A robot's head nods on two pivots, and at the right-hand one this part joins the head's 2 mm sheet cheek to a ball bearing on a fixed pin. Measured outward from the head's middle plane, the bearing, 8 × 16 × 5 mm, lies from 40 to 45 mm and the cheek from 46 to 48 mm; the cheek has an 18.2 mm slot that is open to the rear, and M3 clearance holes on a 27 mm circle above, below and ahead of the axis. An angle sensor on the cheek's outside must see a 6 mm magnet on the pin's end, a stop leaves 30 mm of radius free, a hard push on the head loads the pivot with about 300 N, and 40 are made a year.

It is a small flanged bush, turned from aluminium bar and anodised, with the bearing seat bored from the open inner side.

The flange is 36 mm across and 6 mm thick, and lies flat against the cheek. A spigot of 18 mm, 2 mm long, fills the cheek's slot and ends flush with the sheet, so the sensor can lie flat over it. The cheek slides onto it from the front, and three tapped M3 holes then fix it; there is no fourth, because the slot runs out to the rear.

The 16 mm seat is 5 mm deep, the bearing's full width. Behind it a 13 mm bore leaves a lip of 1.5 mm that stops the outer ring and still gives the sensor a clear view of the magnet. The load is light: 300 N on 16 × 5 mm of seat is under 4 MPa.

CAD program (FreeCAD, mm):

```python
"""Pitch bearing hub. With an H7 seat for a 688 bearing."""

import math
import FreeCAD as App
import Part
from FreeCAD import Vector

CHEEK_X = 46
CARRIER_T = 2
PITCH_PCD = 27
PITCH_HUB_D = 36
PITCH_PILOT = 18


def sin(a):
    return math.sin(math.radians(a))


def cos(a):
    return math.cos(math.radians(a))


def polar(d, angles):
    return [(d / 2 * cos(a), d / 2 * sin(a)) for a in angles]


def revolved(profile):
    """Turns a profile of (diameter, z) corners about z; a third number is that corner's chamfer."""
    corners, points = [Vector(p[0] / 2, 0, p[1]) for p in profile], []
    for k, (p, corner) in enumerate(zip(profile, corners)):
        if len(p) > 2:
            for way in (-1, 1):
                direction = corners[(k + way) % len(corners)] - corner
                direction.normalize()
                points.append(corner + direction * p[2])
        else:
            points.append(corner)
    face = Part.Face(Part.makePolygon(points + [points[0]]))
    return face.revolve(Vector(0, 0, 0), Vector(0, 0, 1), 360)


def tap_holes(d, points, z0, z1):
    """The tapped holes of a piece, at their major diameter."""
    return [Part.makeCylinder(d / 2, abs(z1 - z0), Vector(x, y, min(z0, z1))) for x, y in points]


PITCH_SCREWS = polar(PITCH_PCD, (-90, 0, 90))
PITCH_HUB_THREADS = tap_holes(3, PITCH_SCREWS, CHEEK_X, CHEEK_X - 6)
PIVOT_BEARING_X = CHEEK_X - 6

end = CHEEK_X + CARRIER_T
part = revolved([
    (16, PIVOT_BEARING_X, 0.3),
    (PITCH_HUB_D, PIVOT_BEARING_X, 0.5),
    (PITCH_HUB_D, CHEEK_X, 0.5),
    (PITCH_PILOT, CHEEK_X),
    (PITCH_PILOT, end, 0.5),
    (13, end, 0.3),
    (13, PIVOT_BEARING_X + 5),
    (16, PIVOT_BEARING_X + 5),
])

result = part.cut(PITCH_HUB_THREADS)
Part.show(result)
```
